The rear end of a meat grinder's auger turns in this plain bearing at 168 rpm, wetted only by meat juice. The auger's journal is 17.9 mm across; the bearing stays in a 22 mm hole in the stainless head, which is 50 mm deep from the spigot's rear end to the face where a loose thrust washer (19 mm bore, 40 mm outside) runs. The bearing must not touch that washer. A push of up to 100 N acts across the journal, the auger is drawn out for every wash, and the head is washed hot with the bearing in it. Quantity: 3,000 a year.

With no oil allowed near the meat, the bearing has to run against stainless steel on juice alone. I choose phosphor bronze, turned from bar.

The load is light: 100 N / (18 x 49.5 mm) = 0.11 MPa, at a sliding speed of 0.16 m/s. The length is there to guide the auger, not to carry load. At 49.5 mm it fills the hole but ends 0.5 mm short of the thrust washer's face.

The bore is 18 mm in the finished head. Pressing in closes it by about 0.04 mm, so it is turned to 17.9 mm and reamed to 18 mm in place. That leaves 0.1 mm of play, so the journal slides out by hand. The outside is 22.05 mm, a press fit in the 22 mm hole that has to hold through hot washing. Even if the head were 60 K hotter than the bearing, the hole would grow by only 22 x 0.000017 x 60 = 0.02 mm of the 0.05 mm, so a plain outside holds without a knurl. The end that enters first tapers by 0.5 mm a side over its last 1.5 mm, so it starts straight.

The model, in FreeCAD:

```python
"""Bush. A plain press fit, drawn with the bore as reamed in the head."""

import FreeCAD as App
import Part
from FreeCAD import Vector

TAIL_D = 18
SPIGOT_L = 38
BUSH_D = 22
REAR_WALL = 12
BUSH_L = SPIGOT_L + REAR_WALL - 0.5
BUSH_R = BUSH_D / 2 + 0.025
BUSH_OUT = [(BUSH_D / 2 - 0.5, BUSH_L), (BUSH_R, BUSH_L - 1.5), (BUSH_R, 0)]


def to_axis(points, radius=0):
    """Closes a half section on the axis, or on a bore."""
    return [(radius, points[0][1]), *points, (radius, points[-1][1])]


points = [Vector(r, 0, z) for r, z in to_axis(BUSH_OUT, TAIL_D / 2)]

section = Part.Face(Part.makePolygon(points + [points[0]]))
result = section.revolve(Vector(0, 0, 0), Vector(0, 0, 1), 360)
Part.show(result)
```
